In a small robot's gearbox this pinion joins a nylon gear to the last steel gear. Axial positions are from its inner end, in mm.

1. It turns freely on a fixed steel pin of 2 diameter, between thrust faces at -0.2 and 8.7.
2. The nylon gear, bore 4.56 and width 3.5, is pressed on from 0 to 3.5 and must turn with it. It needs a stop.
3. It drives a 48-tooth gear at a quarter of its own speed: module 0.5, 20 degrees, shift -0.3, centres 15.05 apart, face from 4.3 to 8.3.
4. It slides endways into mesh, far end first.
5. Torque is 0.25 N m at worst, with 75 N on a tooth. Speed is 240 rpm, greased.
6. Make 10,000 a year.

The 75 N tooth load settles the material. On 4 mm of face and module 0.5 it gives about 125 MPa at the root, twice what acetal holds. Free-cutting brass carries it, machines fast and runs well on a greased steel pin.

Twelve teeth give the ratio, and a shift of +0.3 thickens their roots. The root circle is 5.05 mm across. The shank is 4.6 mm, so the hob runs out over it and the teeth end in a shoulder, on which the nylon gear stops. A knurl on the shank carries the torque: 0.25 N m is 109 N at its surface, about 2 MPa on the nylon.

The bore is 2.1 mm, leaving nearly 1.5 mm of brass under the teeth. The far end leads into mesh, so both its teeth and its bore are chamfered there.

The part in CadQuery (millimetres):

```python
"""Second pinion. Its knurled shank carries the second gear, which stops on the teeth."""

from math import acos, cos, degrees, pi, radians, sin, tan
import cadquery as cq

LEAD_IN = 0.3
COARSE = 0.5
SHIFT = 0.3
BACKLASH = 0.04
TIP_CHAMFER = 0.5
PINION_TEETH = 12
SECOND_IN, SECOND_W, SECOND_OUT, SHANK_D, SHANK_BORE = 27, 3.5, 35.5, 4.6, 2.1


def polar(r, angle):
    return r * cos(radians(angle)), r * sin(radians(angle))


def root_radius(module, teeth, shift):
    return module * (teeth / 2 - 1.25 + shift)


def tip_radius(module, teeth, shift):
    return module * (teeth / 2 + 1 + shift)


def gear_outline(module, teeth, shift, z):
    """Involute teeth of 20 degrees at height z, the first on +X."""
    pressure = radians(20)
    base, root, tip = module * teeth / 2 * cos(pressure), root_radius(module, teeth, shift), tip_radius(module, teeth, shift)
    thick = module * (pi / 2 + 2 * shift * tan(pressure)) - BACKLASH

    def half(r):
        roll = acos(min(base / r, 1))
        return degrees(thick / (module * teeth) + tan(pressure) - pressure - tan(roll) + roll)

    middle = (base + tip) / 2
    step = 360 / teeth
    outline = cq.Workplane("XY", origin=(0, 0, z)).moveTo(*polar(root, -half(root)))
    for k in range(teeth):
        a = k * step
        outline = (
            outline
            .lineTo(*polar(base, a - half(base)))
            .threePointArc(polar(middle, a - half(middle)), polar(tip, a - half(tip)))
            .threePointArc(polar(tip, a), polar(tip, a + half(tip)))
            .threePointArc(polar(middle, a + half(middle)), polar(base, a + half(base)))
            .lineTo(*polar(root, a + half(root)))
            .threePointArc(polar(root, a + step / 2), polar(root, a + step - half(root)))
        )
    return outline.close()


def tooth_lead(module, teeth, shift, z):
    """The ring that chamfers the ends of the teeth at height z, where they slide into mesh."""
    tip = tip_radius(module, teeth, shift)
    return (
        cq.Workplane("XZ")
        .polyline([(tip - TIP_CHAMFER, z), (tip + TIP_CHAMFER, z - 2 * TIP_CHAMFER), (tip + TIP_CHAMFER, z)])
        .close()
        .revolve(360, (0, 0, 0), (0, 1, 0))
    )


length = SECOND_OUT - SECOND_IN
teeth = gear_outline(COARSE, PINION_TEETH, SHIFT, SECOND_W).extrude(length - SECOND_W)

result = (
    cq.Workplane("XY")
    .circle(SHANK_D / 2)
    .extrude(SECOND_W)
    .edges("<Z")
    .chamfer(LEAD_IN)
    .union(teeth)
    .cut(tooth_lead(COARSE, PINION_TEETH, SHIFT, length))
    .faces(">Z")
    .workplane(origin=(0, 0, length))
    .cskHole(SHANK_BORE, SHANK_BORE + 2 * LEAD_IN, 90)
)
```
